A cook's bare hand lifts and cranks a hot waffle head by this part, all day and often with greasy fingers. It goes on the straight end of an 8 mm steel rod that leads heat from the head: the straight part is 47 mm long, and its last 16 mm carry an M8 thread. A bought plug for a 19 mm hole is glued flush into the grip's free end, and keeps grease and dough out. At worst the hand pushes sideways with 103 N at the middle of the grip. Production is 3,000 a year.

The material must insulate, stay hard when the rod is hot and survive grease, so I compression mould it in phenolic. That asks for thick walls and draft, and rules out snaps.

The grip is 108 mm long for a full hand and grows from 26 to 31 mm in diameter towards its free end, which helps to stop the hand slipping off. The taper also serves as draft. Twelve flutes, 0.4 mm deep, give hold without trapping much dough.

Phenolic threads would chip, so a 12 × 21 mm pocket holds a moulded-in M8 metal insert. It is sunk 5 mm below the end, where a finger cannot touch the warm metal. The entry hole clears the rod by about 1 mm all round.

A core from the free end leaves walls of about 6 mm, so the thick end cures evenly. A 5 mm floor separates it from the insert.

The part in FreeCAD (millimetres):

```python
"""Grip."""

from math import atan2, degrees
import FreeCAD as App
import Part
from FreeCAD import Vector

ROD_D = 8
GRIP_L = 108
GRIP_R = (13, 15.5)
FLUTES = 12
INSERT = (12, 21)
INSERT_SUNK = 5

Z = Vector(0, 0, 1)

small, large = GRIP_R
body = Part.makeCone(small, large, GRIP_L)
rim = [e for e in body.Edges if e.CenterOfMass.z > GRIP_L - 1]
body = body.makeFillet(3, rim)

flute = Part.makeCylinder(6, GRIP_L + 10, Vector(0, 0, -5))
flute.rotate(Vector(), Vector(0, 1, 0), degrees(atan2(large - small, GRIP_L)))
flute.translate(Vector(small + 5.6, 0, 0))
flutes = [flute.rotated(Vector(), Z, i * 360 / FLUTES) for i in range(FLUTES)]

floor = INSERT_SUNK + INSERT[1] + 5       # cored from the far end
core = Part.makeCone(7.5, 9.5, GRIP_L - floor, Vector(0, 0, floor))

mouth = Part.makeCone(ROD_D / 2 + 1, ROD_D / 2 + 0.8, INSERT_SUNK)
pocket = Part.makeCylinder(INSERT[0] / 2, INSERT[1], Vector(0, 0, INSERT_SUNK))
socket = mouth.fuse(pocket)

result = body.cut(flutes).cut(core).cut(socket)
Part.show(result)
```
